Top plate of a small tracked classroom robot. Datum: centre line, and the line through the two rear frame screws; x forward.

- Side plates below: M3 or 4-40 screws at x 0, 25 mm either side, and x 166, 24.5 mm either side.
- Controller: first hole on the left rear screw, two more at x 50.8, 15.2 and 43.2 mm to its right; also mirrored. 4-40 screws.
- Card computer: two holes, 54.5 mm along and 25.5 mm across.
- Servo, fitted by some users only: case 40.7 x 20.2 mm, centred at x 121.5, screws on 48 x 10 mm.
- Sensor bracket at the nose: 8.5 mm hole, four of 2.8 mm on a 16.66 mm circle.
- 25 mm battery straps; motor plugs of 7.6 x 2.54 mm come up from below.
- Tracks run alongside, 71 mm apart, higher than the plate's underside.
- Payload 250 g; falls from 0.7 m.
- 2,000 a year; patterns will change.

Changing hole patterns rule out a mould, so I laser cut the plate from sheet. Falls decide for polycarbonate over acrylic. At 57 mm wide it keeps 7 mm from each track.

The thickness is 2.5 mm. The worst place for the payload is over the servo opening, at the rear ends of the strap slots beside it, where about 31 mm of section is left: 2.5 N there gives 91 N mm, and 91 / 32 = 2.8 MPa.

Since only some users fit a servo, its opening stays filled. A 0.15 mm slit outlines a 41 x 20.5 mm blank that hangs on a bridge about 7 mm wide at each end; the user cuts the two bridges. At the front the slits start from 1.8 mm holes inside the blank, clear of the servo's screw holes.

Frame and board holes are 3.2 mm, which passes both M3 and 4-40. Strap slots are 28 x 2.6 mm, and the plug slot is 13.5 x 3 mm. Two more slots lie at the nose.

The part in CadQuery (millimetres):

```python
"""Deck. Here the nose is at -x, the robot's left at -y and the underside at z 0. The rear frame screws are at x 74, so the brief's x is 74 minus x here."""

import cadquery as cq

DECK_T = 2.5
DECK_W = 57
NOSE_X, TAIL_X = -102.5, 96.5
NOSE_W, NOSE_CUT = 31, 6  # width of the blunt nose, length of its slanted corners
NOSE_R, TAIL_R = 7, 2
HOLE_D = 3.2  # clears 4-40 and M3 (ISO 273, fine)
FRONT_BOLT = (-92, 24.5)
REAR_BOLT = (74, 25)
BOARD_LONG, BOARD_ACROSS = 50.8, (15.2, 43.2)  # Arduino Uno and Mega holes, from the one on the rear bolt
COMPUTER_HOLE, COMPUTER_STEP = (91.5, 16.6), (54.5, 25.5)  # Raspberry Pi model B holes
SPARE_HOLE = (-76.3, 24.3)
MOUNT_X, MOUNT_D, MOUNT_PCD, MOUNT_HOLE_D = -91.7, 8.5, 16.66, 2.8  # Lynxmotion SES bracket pattern
SERVO_X, SERVO_BLANK, SERVO_HOLES, SERVO_HOLE_D = -47.5, (41, 20.5), (48, 10), 4.2  # standard servo, case up to 40.7 x 20.2
SERVO_SLIT, SERVO_BRIDGE = 0.15, 7
SERVO_START_D = 1.8  # each slit starts from a small hole in the blank
CABLE_HOLE_D = 2.8  # between the servo's front screws
STRAP_X, STRAP_Y, STRAP_L, SLOT_W = (-50.4, 49.6), 23.6, 28, 2.6
CABLE_SLOT_X, CABLE_SLOT_L, CABLE_SLOT_W = -14.8, 13.5, 3  # passes the motors' plugs
NOSE_SLOT, NOSE_SLOT_L, NOSE_SLOT_W, NOSE_SLOT_R = (-99.4, 9.7), 11.5, 3.4, 1.2
BOARD_HOLES = [(REAR_BOLT[0] - BOARD_LONG, y - REAR_BOLT[1]) for y in BOARD_ACROSS]
SERVO_START = (SERVO_X - SERVO_BLANK[0] / 2 + SERVO_START_D / 2, SERVO_BRIDGE / 2 + SERVO_START_D / 2)


def both_sides(*points):
    return [(x, side * y) for x, y in points for side in (-1, 1)]


def deck_plan():
    """The deck with its holes and slots, before the servo blank is slit."""
    screw_holes = both_sides(FRONT_BOLT, REAR_BOLT, SPARE_HOLE, COMPUTER_HOLE, *BOARD_HOLES)
    screw_holes.append((COMPUTER_HOLE[0] - COMPUTER_STEP[0], COMPUTER_HOLE[1] - COMPUTER_STEP[1]))
    mount_holes = (
        cq.Workplane("XY", origin=(MOUNT_X, 0, 0))
        .circle(MOUNT_D / 2)
        .polarArray(MOUNT_PCD / 2, 0, 360, 4)
        .circle(MOUNT_HOLE_D / 2)
        .extrude(DECK_T)
    )
    servo_holes = (
        cq.Workplane("XY", origin=(SERVO_X, 0, 0))
        .rarray(*SERVO_HOLES, 2, 2)
        .circle(SERVO_HOLE_D / 2)
        .pushPoints([(-SERVO_HOLES[0] / 2, 0)])
        .circle(CABLE_HOLE_D / 2)
        .extrude(DECK_T)
    )
    nose_slots = (
        cq.Workplane("XY")
        .pushPoints(both_sides(NOSE_SLOT))
        .rect(NOSE_SLOT_W, NOSE_SLOT_L)
        .extrude(DECK_T)
        .edges("|Z")
        .fillet(NOSE_SLOT_R)
    )
    return (
        cq.Workplane("XY")
        .polyline([(NOSE_X, -NOSE_W / 2), (NOSE_X + NOSE_CUT, -DECK_W / 2), (TAIL_X, -DECK_W / 2),
                   (TAIL_X, DECK_W / 2), (NOSE_X + NOSE_CUT, DECK_W / 2), (NOSE_X, NOSE_W / 2)])
        .close()
        .extrude(DECK_T)
        .edges("|Z and (not >X)")
        .fillet(NOSE_R)
        .edges("|Z and >X")
        .fillet(TAIL_R)
        .pushPoints(screw_holes)
        .circle(HOLE_D / 2)
        .cutBlind(DECK_T)
        .cut(mount_holes)
        .cut(servo_holes)
        .pushPoints(both_sides(SERVO_START))
        .circle(SERVO_START_D / 2)
        .cutBlind(DECK_T)
        .pushPoints(both_sides(*((x, STRAP_Y) for x in STRAP_X)))
        .slot2D(STRAP_L, SLOT_W)
        .cutBlind(DECK_T)
        .pushPoints([(CABLE_SLOT_X, 0)])
        .slot2D(CABLE_SLOT_L, CABLE_SLOT_W)
        .cutBlind(DECK_T)
        .cut(nose_slots)
    )


def servo_slit(side):
    front, back, edge = SERVO_X - SERVO_BLANK[0] / 2, SERVO_X + SERVO_BLANK[0] / 2, SERVO_BLANK[1] / 2
    return [(x, side * y) for x, y in (SERVO_START, (front, SERVO_START[1]), (front, edge), (back, edge), (back, SERVO_BRIDGE / 2))]


deck = deck_plan()
# the servo blank hangs on a bridge at each end
for side in (-1, 1):
    path = servo_slit(side)
    for (ax, ay), (bx, by) in zip(path, path[1:]):
        slit = (
            cq.Workplane("XY")
            .moveTo((ax + bx) / 2, (ay + by) / 2)
            .rect(abs(bx - ax) + SERVO_SLIT, abs(by - ay) + SERVO_SLIT)
            .extrude(DECK_T)
        )
        deck = deck.cut(slit)

result = deck
```
